Each wheel of a small toy has its own short axle. Millimetres outward from the toy's middle plane:
- Inner bearing: bore 2.15, from 12.3 to 15.5. The axle's end must come right through it, to be backed while the wheel is pressed on.
- A gear of bore 2.15 spins on the axle from 15.6 to 20.7 and needs a stop at about 21.
- A plastic clutch, bore 2.96, is pressed on from 21.0 to 23.8 and needs a stop there.
- The output gear, from 21.3 to 23.8, sits on the clutch's hub with a bore of 5.1. The clutch presses it outward, so it needs a stop at 23.8 too.
- Cover: recess 6.9 across up to a thrust face at 24.9; bearing bore 3.15 to 27.9.
- Plastic wheel hub: bore 2.96, from 28.3 to 36.5.
- Loads: 100 N upward at 33.75; 90 N outward pull; 0.12 N m.
- 85 rpm, greased, indoors; 200,000 a year.

Two diameters and a collar answer all the stops. The journal is 2 mm from 12.2 to about 21; there the step up to 3 mm holds the spinning gear. A collar of 6.4 × 0.9 mm stops the clutch and the output gear at 23.8. It also bears on the cover's thrust face, with 0.2 mm play, when a child pulls the wheel.

The 100 N acts 5.9 mm outside the bearing: 585 N mm, or 220 MPa in the 3 mm section. The inner bearing answers with about 40 N, which puts up to 400 MPa in the journal at the step. That needs hardened steel, so I choose 23MnB4, hardened and tempered, with nickel against rust.

Turning a 6.4 mm collar from bar would waste most of the metal. At 200,000 a year, heading from wire is right: one blow extrudes the journal, a second upsets the collar. Cross knurls under the clutch and the hub carry the torque into the plastic. They are 3.1 mm across, so that the cover's 3.15 mm bore still passes over them; the program draws only the plain 3 mm.

The part in CadQuery (millimetres):

```python
"""Half axle, with a collar between the clutch and the hub. The cross knurls under these two, 3.1 across, are not drawn: the axle is plain there."""

import cadquery as cq

OUTPUT_FACE = 2.5
OUTPUT_Y = 21.3
AXLE_D = 3
JOURNAL_D = 2
AXLE_FROM = 12.2
AXLE_STEP = 21
AXLE_TO = 36.5
COLLAR_D, COLLAR_T, COLLAR_Y = 6.4, 0.9, OUTPUT_Y + OUTPUT_FACE  # headed on the axle: it takes a pull on the wheel to the cover


def axle_profile():
    """Radius and height, from the end of the journal."""
    r, j, c, step, top = AXLE_D / 2, JOURNAL_D / 2, COLLAR_D / 2, AXLE_STEP - AXLE_FROM, AXLE_TO - AXLE_FROM
    low, high = COLLAR_Y - AXLE_FROM, COLLAR_Y + COLLAR_T - AXLE_FROM
    collar = [(r, low - 0.2), (r + 0.2, low), (c - 0.2, low), (c, low + 0.2), (c, high - 0.2), (c - 0.2, high), (r + 0.2, high), (r, high + 0.2)]
    return [(0, 0), (j - 0.2, 0), (j, 0.3), (j, step - 0.2), (r, step + 0.4), *collar, (r, top - 0.4), (r - 0.3, top), (0, top)]


result = cq.Workplane("XZ").polyline(axle_profile()).close().revolve(360, (0, 0, 0), (0, 1, 0))
```
